A small servo's top case mounts it in damp, vibrating models and carries the upper ends of its shafts. From the case centre and the lower seam, at y 0, it holds an 8x2.5 mm ball bearing (x -7.8, foot z 8.5, up to 99 N), whose 5 mm shaft leaves through the roof, and 1.2 mm pins at x 0.1 and 6.1 ending at z 10.5 and 10.1, above gears and washers reaching z 8.25 and 8.65; the 12.5 mm output wheel carries a lug, z 6.4 to 8 and 5.5 mm out, pointing toward -x at neutral with flanks that pass 1.4 mm from the axis, to be stopped 95° each way against 77 N. It meets a 33x15 mm case, whose deck enters it by 0.7 mm with 0.1 mm of play a side, with 1.2 mm dowels, 1.6 mm high, at x ±15, y 3.2 and 1.4 mm screws rising to z 4.8 at x ±14.8, y ±5.8, sits on a tray by screws in rubber grommets for 4.5 mm holes, 40.4x7.8 mm apart, bears a 6.6x11.2x0.2 mm label on its roof at x 9.6, and is needed 20,000 times a year.

Bearing and pins have to stay on their axes in damp air, which points to injection-moulded PBT-GF30. The bearing's seat is 7.97 mm, a light press, with a shoulder above that takes a pull on the shaft. The middle pin's socket ends at z 10.8 under a roof at 11.5; a 0.3 mm bump outside brings the plastic over it to 1 mm. A rib ties the pin bosses to the bearing's boss.

Two stops hang from the ceiling to z 6.65 and meet the lug flat, over 1.35 mm of height: 77 N on 1.75 mm² is 44 N/mm².

One dowel enters a round hole. The other enters a slot 0.2 mm longer, so that a small error in their spacing can't bind. The ears are 1.8 mm thick, and their holes open outward through 2.9 mm slots, so the grommets slide in from the ends.

The model, in CadQuery:

```python
"""Top case."""

import cadquery as cq
from math import radians, tan

CASE_L, CASE_W, CORNER_R = 33, 15, 1
DRAFT = 0.5
TOP_H, MIDDLE_H, COVER_H = 11.5, 14, 1.5
HEAD_PROUD = 0.5  # the servo stands on its four screw heads
SEAM_Z = HEAD_PROUD + COVER_H + MIDDLE_H
SHOULDER_H, SHOULDER_ANGLE = 1.1, 32
BEVEL_L, BEVEL_H = 2.3, 2.3  # at the label end
EAR_Z, EAR_T, EAR_SPAN, EAR_R, EAR_ROOT = 3.3, 1.8, 45.4, 0.8, 0.7
MOUNT_X, MOUNT_Y, MOUNT_D, MOUNT_SLOT = 20.2, 3.9, 4.5, 2.9  # holes for standard servo grommets
OUTPUT_X = -7.8
BOSS_D, BOSS_H = 13, 0.5
BUMP_D, BUMP_H = 8.6, 0.3
LABEL_X, LABEL_L, LABEL_W, LABEL_R, LABEL_T = 9.6, 6.6, 11.2, 0.6, 0.2
FRAME_W, FRAME_H = 0.5, 0.4
EDGE_R, SLOPE_R = 0.2, 0.4  # blends on ears, bosses and frame, and round the slope at the label end
WALL, RIB = 1, 0.8
DOWEL_X, DOWEL_Y, DOWEL_D, DOWEL_H = 15, 3.2, 1.2, 1.6  # two dowels set the top case on the deck, without play
DOWEL_POST_R, DOWEL_SLOT = 1.4, 0.2  # the hole at the label end is longer by this, along the case
CEILING_Z = TOP_H - WALL
SCREW_X, SCREW_Y, POST_R = 14.8, 5.8, 1.7  # corner posts
LUG_X, LUG_Y, LUG_W = 1.4, 4, 2  # the two end stops
PIN_BOSS_D = 3
SCREW_HEAD_H = 0.8
SCREW_PILOT = 1.2
SCREW_SPARE = 0.7
CASE_SCREW_L = 20
HEAD_SEAT_Z = SCREW_HEAD_H - SEAM_Z
MIDDLE_X = OUTPUT_X + 7.9
END_X = MIDDLE_X + 6
PIN_D = 1.2
MIDDLE_PIN_L = 12
END_PIN_L = 7
MIDDLE_PIN_Z, END_PIN_Z = -1.5, 3.1
PIN_SOCKET_D = PIN_D - 0.01
BEARING_PRESS = 0.03
END_PLAY = 0.1
SHIM_T = 0.2
WHEEL_3_Z = 6.65
WHEEL_3_T = 1.4
TRAIN_TOP = WHEEL_3_Z + WHEEL_3_T
PIN_BOSS_Z = TRAIN_TOP + SHIM_T + END_PLAY
PINION_2_PROUD = 0.4  # pinion 2 stands above wheel 3, so that its shim clears that wheel's teeth
END_BOSS_Z = PIN_BOSS_Z + PINION_2_PROUD
BEARING_D = 8
BEARING_W = 2.5
BEARING_Z = 8.5
BEARING_RELIEF_D = 7
BEARING_RELIEF_H = 0.2
SHAFT_HOLE_D = 5.6
LEAN = tan(radians(DRAFT))
SEAM_IN = EAR_Z * LEAN  # the walls are widest at the ears, and narrower by this a side at the seam
CORNERS = [(i * SCREW_X, j * SCREW_Y) for i in (1, -1) for j in (1, -1)]
DOWELS = [(i * DOWEL_X, DOWEL_Y) for i in (-1, 1)]


def level(z):
    return cq.Workplane("XY", origin=(0, 0, z))


def rounded(z, length, width, r, x=0, y=0):
    """A rectangle with round corners at height z."""
    plan = cq.Sketch().rect(length, width).vertices().fillet(r)
    return cq.Workplane("XY", origin=(x, y, z)).placeSketch(plan)


def outline(z, inset=0):
    """The case's plan at height z."""
    return rounded(z, CASE_L - 2 * inset, CASE_W - 2 * inset, CORNER_R - inset)


def room(inset, height):
    """The space inside the walls, with a screw post in each corner; two of these run on to the dowels."""
    space = level(0).rect(CASE_L - 2 * inset, CASE_W - 2 * inset).extrude(height, taper=DRAFT)
    for x, y in CORNERS:
        post = rounded(0, 4 * POST_R, 4 * POST_R, POST_R - 0.6, x + POST_R * x / SCREW_X, y + POST_R * y / SCREW_Y)
        space = space.cut(post.extrude(height, taper=-DRAFT))
    for x, y in DOWELS:
        post = level(0).center(x, (SCREW_Y + y) / 2).slot2D(SCREW_Y - y + 2 * DOWEL_POST_R, 2 * DOWEL_POST_R, 90)
        space = space.cut(post.extrude(height, taper=-DRAFT))
    return space


def discs(z, d, *places):
    return level(z).pushPoints(places).circle(d / 2)


def bars(z, length, width, *places):
    return level(z).pushPoints(places).rect(length, width)


def bevel(inset):
    """What the slope at the label end takes off the top case."""
    x, z = CASE_L / 2, TOP_H - inset * (BEVEL_L**2 + BEVEL_H**2) ** 0.5 / BEVEL_L
    return (
        cq.Workplane("XZ")
        .polyline([(x - 2 * BEVEL_L, z + BEVEL_H), (x + BEVEL_L, z - 2 * BEVEL_H), (x + BEVEL_L, z + BEVEL_H)])
        .close()
        .extrude(CASE_W, both=True)
    )


def sunk(hole_d, z, x, y, size):
    """The cone of a lead-in at a hole's mouth."""
    cone = cq.Solid.makeCone(hole_d / 2 + size, hole_d / 2, size, cq.Vector(x, y, z), cq.Vector(0, 0, 1))
    return cq.Workplane(obj=cone)


pins = (MIDDLE_X, PIN_BOSS_Z, MIDDLE_PIN_Z + MIDDLE_PIN_L), (END_X, END_BOSS_Z, END_PIN_Z + END_PIN_L)
inside = room(SEAM_IN + WALL, CEILING_Z).cut(bevel(WALL))

# each with two keyhole slots
ears = (
    rounded(EAR_Z, EAR_SPAN, CASE_W, EAR_R)
    .extrude(EAR_T, taper=DRAFT)
    .cut(level(EAR_Z).rarray(2 * MOUNT_X, 2 * MOUNT_Y, 2, 2).circle(MOUNT_D / 2).extrude(EAR_T))
    .cut(level(EAR_Z).rarray(EAR_SPAN, 2 * MOUNT_Y, 2, 2).rect(MOUNT_D, MOUNT_SLOT).extrude(EAR_T))
    .faces(">Z")
    .edges()
    .fillet(EDGE_R)
)

# shell: skirt, walls, shoulders and the slope at the label end
wall_h = TOP_H - SHOULDER_H - EAR_Z
case = (
    outline(0, SEAM_IN)
    .extrude(EAR_Z, taper=-DRAFT)
    .union(outline(EAR_Z).extrude(wall_h, taper=DRAFT))
    .union(outline(EAR_Z + wall_h, wall_h * LEAN).extrude(SHOULDER_H, taper=SHOULDER_ANGLE))
    .cut(bevel(0))
    .faces(cq.selectors.NearestToPointSelector((CASE_L / 2, 0, TOP_H)))
    .edges()
    .fillet(SLOPE_R)
)

# ears, with a wedge along their roots
wedge = rounded(EAR_Z + EAR_T, CASE_L + 2 * EAR_ROOT, CASE_W - 2 * EDGE_R - 0.1, EAR_ROOT + 0.5)
case = case.union(ears).union(wedge.extrude(EAR_ROOT + 0.4, taper=45))

# shaft boss, bump over the middle pin, and the label's frame
frame = rounded(TOP_H, LABEL_L + 2 * FRAME_W + 0.2, LABEL_W + 2 * FRAME_W + 0.2, LABEL_R + FRAME_W, LABEL_X)
for plan, height in (
    (discs(TOP_H, BUMP_D, (MIDDLE_X, 0)), BUMP_H),
    (frame, FRAME_H),
    (discs(TOP_H, BOSS_D, (OUTPUT_X, 0)), BOSS_H),
):
    case = case.union(plan.extrude(height, taper=10)).faces(">Z").edges().fillet(EDGE_R)
label = rounded(TOP_H + FRAME_H - LABEL_T, LABEL_L + 0.2, LABEL_W + 0.2, LABEL_R + 0.1, LABEL_X)
case = case.cut(label.extrude(LABEL_T))

# gear room with bearing seat, pin bosses, their rib and the two end stops
case = case.cut(inside)
case = case.union(
    discs(BEARING_Z, BEARING_D + 2 * WALL, (OUTPUT_X, 0)).extrude(CEILING_Z - BEARING_Z, taper=-DRAFT)
)
for x, boss_z, pin_top in pins:
    case = case.union(discs(boss_z, PIN_BOSS_D, (x, 0)).extrude(CEILING_Z - boss_z, taper=-DRAFT))
case = case.union(bars(CEILING_Z, END_X - OUTPUT_X, RIB, ((END_X + OUTPUT_X) / 2, 0)).extrude(-1.5))
lug_l = CASE_W / 2 - WALL / 2 - LUG_Y
lugs = [(OUTPUT_X + LUG_X + LUG_W / 2, j * (LUG_Y + lug_l / 2)) for j in (1, -1)]
case = case.union(bars(WHEEL_3_Z, LUG_W, lug_l, *lugs).extrude(CEILING_Z - WHEEL_3_Z, taper=-DRAFT))
seat_d, floor = BEARING_D - BEARING_PRESS, BEARING_Z + BEARING_W
case = (
    case.cut(discs(BEARING_Z, seat_d, (OUTPUT_X, 0)).extrude(BEARING_W))
    .cut(discs(BEARING_Z, BEARING_RELIEF_D, (OUTPUT_X, 0)).extrude(BEARING_W + BEARING_RELIEF_H))
    .cut(discs(floor, SHAFT_HOLE_D, (OUTPUT_X, 0)).extrude(2 * WALL))
    .cut(sunk(seat_d, BEARING_Z, OUTPUT_X, 0, 0.1))
)
for x, boss_z, pin_top in pins:
    case = case.cut(discs(boss_z, PIN_SOCKET_D, (x, 0)).extrude(pin_top + 0.3 - boss_z))
    case = case.cut(sunk(PIN_SOCKET_D, boss_z, x, 0, 0.2))

# a hole for the dowel at the output end, and a slot for the other
case = case.cut(discs(0, DOWEL_D, DOWELS[0]).extrude(DOWEL_H + 0.5))
case = case.cut(level(0).center(*DOWELS[1]).slot2D(DOWEL_SLOT + DOWEL_D, DOWEL_D).extrude(DOWEL_H + 0.5))

# pilot holes of the case screws
case = case.cut(discs(0, SCREW_PILOT, *CORNERS).extrude(HEAD_SEAT_Z + CASE_SCREW_L + SCREW_SPARE))
for x, y in CORNERS:
    case = case.cut(sunk(SCREW_PILOT, 0, x, y, 0.2))

result = case
```
